At the top of a test rover's mast, one piece carries the electronics inside a ball. Datum: the ball's centre, x forward, z up.

- Mast: removable 12 × 10 mm tube from below, ending at z = -45; M3 clocking screw from -y at z = -57. Four wire looms come out of it.
- Ball: at least 75 mm inside radius, split at x = 0. Its bottom opening is an oblong 20.4 × 56.4 mm, long in y, with a groove 1.3 deep from z = -84.4 to -81.5. Slots in the seam, 3.4 mm thick, lie 30° above level on both sides and reach 81.5 mm out.
- In front: a 70 × 62 mm board with M2 holes at y = ±31, z = -17 and 37.
- Behind: a battery, 70 × 35 × 15 mm, 78 g.
- On top: 44 mm weights on an M4 stud, up to 145 g.
- Reached from below: a toggle switch with M6 bush and an M8 charge jack.

Bumps reach 3 g, and the rover may tip over. Two a year.

So many things meet here that separate brackets would mean many screws. One sintered PA12 part holds them all, printed with the tray lying flat.

An upright tray, 3 mm thick and 74 mm wide, stands in the ball's seam plane. The board sits in front on four posts that stand 6 mm off the tray; behind, straps hold the battery on a ledge between end stops. This keeps the two heavy sides near the mast's axis.

The mast goes 41 mm into a 12.2 mm bore. A slit band, 7 mm high, clamps it with a screw beside the tube, so the wires' way stays clear. Above the mast the boss is open to the front for the looms.

An oblong neck, 20 × 56 mm, closes the ball's opening, with a bead in its groove. Switch and jack sit at its two ends.

In a tip-over the weights would bend the tray, so two stays reach into the seam's slots, joined by a rib 9 mm deep. The M4 insert sits in an 11 mm boss.

The part in build123d (millimetres):

```python
"""Mast head. Neck, mast socket and upright tray: board in front, battery behind. The origin is the sphere's centre."""

import math
from build123d import *

SPHERE_Z = 623
PLAY = 0.2  # a side, round printed pieces
M3_CLEAR = 3.4
M2_INSERT, M3_INSERT, M4_INSERT = 3, 4, 5  # holes for heat-set inserts
SEAT = Align.CENTER, Align.CENTER, Align.MIN
HANG = Align.CENTER, Align.CENTER, Align.MAX
RIB_T = 2.4
MAST_L = 443
MAST_Z = 135
BOSS_D = 17
MAST_SEAT = 12.2
STOP_BORE = 10.4
PIN_Z = (180, 566)
PIN_SEAT = 10.3
PIN_BOSS = 7.6
CLAMP_Z, CLAMP_H, CLAMP_W, CLAMP_OFF = (139.5, 555), 7, 15, 9  # a slit band grips each end, with its screw beside the tube
CLAMP_TURN, SLIT_W, BAND_CUT = (90, 0), 2, 1
NODE_R = 82.5
CAGE_DEPTH = 2.6
SKIN_R = NODE_R - CAGE_DEPTH - 0.1
NECK_D, NECK_L, NECK_Z, NECK_H = 20, 18, -86, 10  # oblong neck under the sphere, with the switch at one end and the charge jack at the other
BEAD, BEAD_Z, BEAD_H = 1.3, -84, 2.5
TRAY_T, TRAY_W, TRAY_TOP = 3, 74, 56
STAY_R, STAY_W, STAY_TIP, STAY_ANGLE, STAY_RIB = 81.3, 7, 4, 60, 9  # two stays tie the tray into the seam
BOARD_H = 62
BOARD_X = 7.5
BOARD_Z = 10
BOARD_HOLES = [(u, v) for u in (-31, 31) for v in (-27, 27)]
BATTERY_L, BATTERY_W, BATTERY_T, BATTERY_Z = 70, 35, 15, 8
FOAM_GAP = 2
STRAP_W, STRAP_T, STRAP_AT = 10, 1.2, 21
STUD_DEPTH = 7
STUD_BOSS = 11
PANEL_T = 2.5
JACK_NECK = 8
JACK_NUT = 10
TIE_W = 2.5
TIE_T = 1
BUNDLE_TIE_Z = -40.5
MAST_TOP = MAST_Z + MAST_L - SPHERE_Z
BATTERY_X = -TRAY_T / 2 - FOAM_GAP


def polar(radius, degrees):
    return radius * math.cos(math.radians(degrees)), radius * math.sin(math.radians(degrees))


def bar(a, b, width):
    """A flat bar with round ends from a to b, for a sketch."""
    a, b = Vector(a), Vector(b)
    with BuildSketch(mode=Mode.PRIVATE) as strip:
        SlotCenterPoint((a + b) / 2, b, width)
    return strip.sketch


def strut(a, b, d_a, d_b):
    """A round strut from a to b, tapered or straight."""
    way = Vector(b) - Vector(a)
    plane = Plane(a, z_dir=way)
    return Solid.make_cylinder(d_a / 2, way.length, plane) if d_a == d_b else Solid.make_cone(d_a / 2, d_b / 2, way.length, plane)


def neck_outline(grow=0):
    return bar((0, -NECK_L), (0, NECK_L), NECK_D + 2 * grow)


def stay_tips(grow=0):
    """Where the tray's two stays end in the sphere's seam, for a sketch on the YZ plane."""
    with BuildSketch(mode=Mode.PRIVATE) as tips:
        half = [(-2 * STAY_W, STAY_W / 2 + grow), (-STAY_W, STAY_W / 2 + grow), (0, STAY_TIP / 2 + grow)]
        with PolarLocations(STAY_R + grow, 2, 90 - STAY_ANGLE, 2 * STAY_ANGLE, endpoint=True):
            Polygon(*[(r, -side) for r, side in half], *reversed(half), align=None)
    return tips.sketch


def clamp_place(k):
    """The band at the mast's lower (0) or upper (1) end: x runs through its slit, y along its screw."""
    return Pos(0, 0, CLAMP_Z[k]) * Rot(0, 0, CLAMP_TURN[k])


def pin_place(k):
    return Pos(0, -PIN_SEAT, PIN_Z[k]) * Rot(90, 0, 0)


def mast_socket(k, origin, end, mouth):
    """Clamp band, clocking boss, bore and lead-in for one end of the mast, in the part being built, whose origin is so high."""
    way, down = 1 if mouth > end else -1, Pos(0, 0, -origin)
    with Locations(down * pin_place(k)):
        Cylinder(PIN_BOSS / 2, PIN_SEAT, align=HANG)
        Cylinder(M3_INSERT / 2, PIN_SEAT, align=HANG, mode=Mode.SUBTRACT)
    with Locations(down * clamp_place(k)):
        Box(CLAMP_OFF, CLAMP_W, CLAMP_H, align=(Align.MIN, Align.CENTER, Align.CENTER))
        with Locations(Location((CLAMP_OFF, 0, 0), (90, 0, 0))):
            Cylinder(CLAMP_H / 2, CLAMP_W)
            Cylinder(M3_CLEAR / 2, CLAMP_W, mode=Mode.SUBTRACT)
            Cylinder(M3_INSERT / 2, CLAMP_W / 2, align=HANG, mode=Mode.SUBTRACT)
        Box(BOSS_D, SLIT_W, CLAMP_H, align=(Align.MIN, Align.CENTER, Align.CENTER), mode=Mode.SUBTRACT)
        with Locations(*[(0, 0, side * (CLAMP_H + BAND_CUT) / 2) for side in (-1, 1)]):
            Box(BOSS_D, BOSS_D + 1, BAND_CUT, align=(Align.MIN, Align.CENTER, Align.CENTER), mode=Mode.SUBTRACT)
    add(strut((0, 0, end), (0, 0, mouth), MAST_SEAT, MAST_SEAT), mode=Mode.SUBTRACT)
    add(strut((0, 0, mouth - way * 0.5), (0, 0, mouth), MAST_SEAT, MAST_SEAT + 1), mode=Mode.SUBTRACT)


half, low, high = TRAY_W / 2, BOARD_Z - BOARD_H / 2, BOARD_Z + BOARD_H / 2
ledge, roof = BATTERY_Z - BATTERY_W / 2, BATTERY_Z + BATTERY_W / 2
stay = Vector(*polar(STAY_R - STAY_W, 90 - STAY_ANGLE))
beside = Vector(*polar(STAY_W / 2, -STAY_ANGLE))
with BuildPart() as head:
    with BuildSketch(Plane.XY.offset(NECK_Z)):
        add(neck_outline())
    extrude(amount=NECK_H)
    with BuildSketch(Plane.XY.offset(BEAD_Z)):
        add(neck_outline(BEAD))
    extrude(amount=BEAD_H)
    with Locations((0, 0, NECK_Z)):
        Cylinder(BOSS_D / 2, ledge - NECK_Z, align=SEAT)
    with Locations((TRAY_T / 2, 0, MAST_TOP + 1.5)):  # open to the front, for the wires
        Box(BOSS_D, BOSS_D, SKIN_R, align=(Align.MIN, Align.CENTER, Align.MIN), mode=Mode.SUBTRACT)
    with BuildSketch(Plane.YZ):
        edge = [(8, MAST_TOP - 7), (13, MAST_TOP - 2), (13, low - 8), (half, low), (half, roof), *[(p.X, p.Y) for p in (stay + beside, stay - beside)], (half, high), (5, TRAY_TOP - 2)]
        Polygon(*edge, *[(-y, z) for y, z in reversed(edge)], align=None)
        add(stay_tips())
        with Locations(*[(side * STRAP_AT, z) for side in (-1, 1) for z in (ledge - STRAP_T / 2 - 0.3, roof + STRAP_T / 2 + 0.3)]):
            Rectangle(STRAP_W + 1, STRAP_T + 0.6, mode=Mode.SUBTRACT)
        with Locations(*[(side * (BOSS_D / 2 + TIE_T / 2), BUNDLE_TIE_Z) for side in (-1, 1)]):
            Rectangle(TIE_T + 1, TIE_W + 0.5, mode=Mode.SUBTRACT)
        with Locations((0, BATTERY_Z)):
            RectangleRounded(22, 22, 4, mode=Mode.SUBTRACT)
    extrude(amount=TRAY_T / 2, both=True)
    with BuildSketch(Plane.XY.offset(stay.Y)):  # a rib from stay to stay
        Polygon((0, -stay.X), (0, stay.X), (-STAY_RIB, STUD_BOSS), (-STAY_RIB, -STUD_BOSS), align=None)
    extrude(amount=RIB_T / 2, both=True)
    with Locations((0, 0, ledge)):
        Box(BATTERY_T - BATTERY_X, 26, 2.5, align=(Align.MAX, Align.CENTER, Align.MAX))
    with Locations(*[(0, side * (BATTERY_L / 2 + 1.25), BATTERY_Z) for side in (-1, 1)]):  # end stops
        Box(4 - BATTERY_X, 1.5, 24, align=(Align.MAX, Align.CENTER, Align.CENTER))
    with Locations((0, 0, TRAY_TOP)):
        Cylinder(STUD_BOSS / 2, TRAY_TOP - stay.Y, align=HANG)
        Cylinder(M4_INSERT / 2, STUD_DEPTH + 1, align=HANG, mode=Mode.SUBTRACT)
    with Locations(*[Location((BOARD_X, u, BOARD_Z + v), (0, 90, 0)) for u, v in BOARD_HOLES]):
        Cylinder(3, BOARD_X, align=HANG)
        Cylinder(M2_INSERT / 2, 5.5, align=HANG, mode=Mode.SUBTRACT)
    mast_socket(1, SPHERE_Z, MAST_TOP, NECK_Z)
    with Locations((0, 0, MAST_TOP)):
        Cylinder(STOP_BORE / 2, low - MAST_TOP, align=SEAT, mode=Mode.SUBTRACT)
    with Locations((0, NECK_L, NECK_Z + PANEL_T)):  # pocket and hole for the M6 toggle switch, which throws toward the mast
        Box(8.3, 13.6, NECK_H, align=SEAT, mode=Mode.SUBTRACT)
        Cylinder(3.15, NECK_H, mode=Mode.SUBTRACT)
    with BuildSketch(Plane.XY.offset(NECK_Z + PANEL_T)):  # the charge jack's nut lies captive
        with Locations((0, -NECK_L)):
            RegularPolygon(JACK_NUT / 2 + PLAY, 6, major_radius=False)
    extrude(amount=NECK_H - PANEL_T, mode=Mode.SUBTRACT)
    with Locations((0, -NECK_L, NECK_Z)):
        Cylinder(JACK_NECK / 2 + PLAY, NECK_H, align=SEAT, mode=Mode.SUBTRACT)

result = head.part
```
